A sealed power switch needs a gas-tight but yielding ring between its lower copper contact and the alumina tube round it, at up to 125 °C. Heights are from the heat sink's flat surface, which extends beneath the whole ring. The contact has a shoulder facing up at 2 mm, between diameters of 42 and 47 mm, with a 0.2 mm radius at its inner corner. The alumina's flat end is at 2.5 mm, between 55.1 and 62.9 mm. The contact is clamped with 24 kN, almost none of which may reach the alumina. Yearly need: 20,000.

The ring must seal to both neighbours and yield between them, because copper expands more than alumina and the contact shifts slightly under the clamp. I stamp it from 0.5 mm oxygen-free copper, which brazes well and is soft afterwards. That thickness just fills the step from 2 to 2.5 mm, so both lands lie in one plane.

The hole is 42.4 mm, clear of the radius at the contact's shoulder. The outer land reaches 62 mm, inside the alumina's edge.

Between the lands I press a bead 0.9 mm deep. A flat ring would have to stretch when the two neighbours move apart radially; the bead's sloping sides bend instead. It hangs downwards, away from the alumina, and still clears the heat sink by 1.1 mm. Inner bend radii of 0.5 mm equal the sheet's thickness.

CAD program (build123d, mm):

```python
"""Anode diaphragm. Z = 0 is the underside of both lands, 2 mm above the heat sink's surface."""

from build123d import *

POLE_D = 47
BOSS_D = 42
SHOULDER_R = 0.2
SHEET, FORM_R = 0.5, 0.5
SEAT_D, SEAT_BORE = 62, 56  # outer land, brazed to the ceramic
BEAD_DEPTH, BEAD_SLOPE = 0.9, 1.2  # the diaphragm's flexing fold
HOLE_R = BOSS_D / 2 + SHOULDER_R
DIAPHRAGM_PATH = [(HOLE_R, 0), (POLE_D / 2 + SHEET, 0), (POLE_D / 2 + SHEET + BEAD_SLOPE, -BEAD_DEPTH),
                  (SEAT_BORE / 2 - BEAD_SLOPE, -BEAD_DEPTH), (SEAT_BORE / 2, 0), (SEAT_D / 2, 0)]
path = DIAPHRAGM_PATH

with BuildPart() as part:
    with BuildSketch(Plane.XZ):
        with BuildLine():
            FilletPolyline(*[(r, z + SHEET / 2) for r, z in path], radius=FORM_R + SHEET / 2)
        trace(line_width=SHEET)
    revolve(axis=Axis.Z)

result = part.part
```
